The steel tube that forms a linear axis's base is open at both ends and needs closing against dirt and coolant. We use 400 closures a year.

The tube is 200 mm wide and 100 high, with a 12 mm wall and 12 mm outside corner radii. Take the middle of its top edge as datum. Three grooves, 3 mm deep, run along its top and must stay open at the end: y −84.5 to −60.5, 14 to 44, and 60.5 to 84.5. The tube stands on a flat foot plate, 100 mm below the datum, which reaches past the tube's end by the closure's thickness. Side welds fill the gaps between the tube's lower corners and the foot.

At one end of the tube a steel stop block for the carriage stands on its top, over y −48 to 12, and reaches 2 mm past the tube's end onto the closure. Two M10 screws hold it, 8 mm inside the tube's end. An overrunning carriage pushes it outward with up to 14 kN, 41.5 mm above the datum. The closure carries no other working load. It is joined before the frame is stress-relieved at 600 °C, and must stay within the tube's 200 x 100 envelope.

At 600 °C nothing glued or plastic survives, so this is a steel plate welded to the tube. S235 welds readily. The load comes from the stop block: 14 kN x 41.5 mm tips it outward, and with its screws 10 mm from its outer edge, that edge presses down with some 58 kN. It covers only 2 x 60 mm of the plate, which yields at 235 MPa and so takes about 28 kN at most; the tube's end beside it takes the rest. Over the plate's full 4 x 60 mm, 28 kN makes 118 MPa, half the yield, and the plate stands on the foot, so 4 mm is enough.

The outline is flat, so a laser cuts it complete with no tooling. The upper corners follow the tube's 12 mm radius, and the seam can be dressed flush. The lower corners stay square: the plate then meets the foot over its whole 200 mm width and closes the ends of the gaps under the tube's round corners, where the side welds finish.

Three notches, 3 mm deep, continue the grooves through the top edge. Without them the plate would dam each groove, and the milling cutter would have to cut through it to run out.

CAD program (build123d, mm):

```python
"""End cap. Closes the tube and stands on the foot; the seats run out through it. Origin: middle of its top edge."""

from build123d import *

BEAM_W, BEAM_H, BEAM_R = 200, 100, 12  # the tube's width, height and outside corner radius
CAP_T = 4
SEAT_DEPTH = 3  # the seats are the grooves in the tube's top, where two rails and a rack lie
SEAT_ROOM = 1  # a seat is this much wider than what lies in it
RAIL_W = 23
RAIL_Y = 72
RACK_W = 29
RACK_BACK_Y = 44
SEATS = [
    (RAIL_Y + SEAT_ROOM / 2, RAIL_W + SEAT_ROOM),
    (RACK_BACK_Y - (RACK_W + SEAT_ROOM) / 2, RACK_W + SEAT_ROOM),
    (-RAIL_Y - SEAT_ROOM / 2, RAIL_W + SEAT_ROOM),
]
FROM_TOP = (Align.CENTER, Align.MAX)


def seat_grooves():
    """The three seats across the beam, below its top face."""
    with BuildSketch() as grooves:
        for y, width in SEATS:
            with Locations((y, 0)):
                Rectangle(width, SEAT_DEPTH, align=FROM_TOP)
    return grooves.sketch


with BuildPart() as cap:
    with BuildSketch(Plane.YZ) as outline:
        Rectangle(BEAM_W, BEAM_H, align=FROM_TOP)
        fillet(outline.vertices().group_by(Axis.Y)[-1], BEAM_R)
    extrude(amount=CAP_T)
    extrude(Plane.YZ * seat_grooves(), amount=CAP_T, mode=Mode.SUBTRACT)

result = cap.part
```
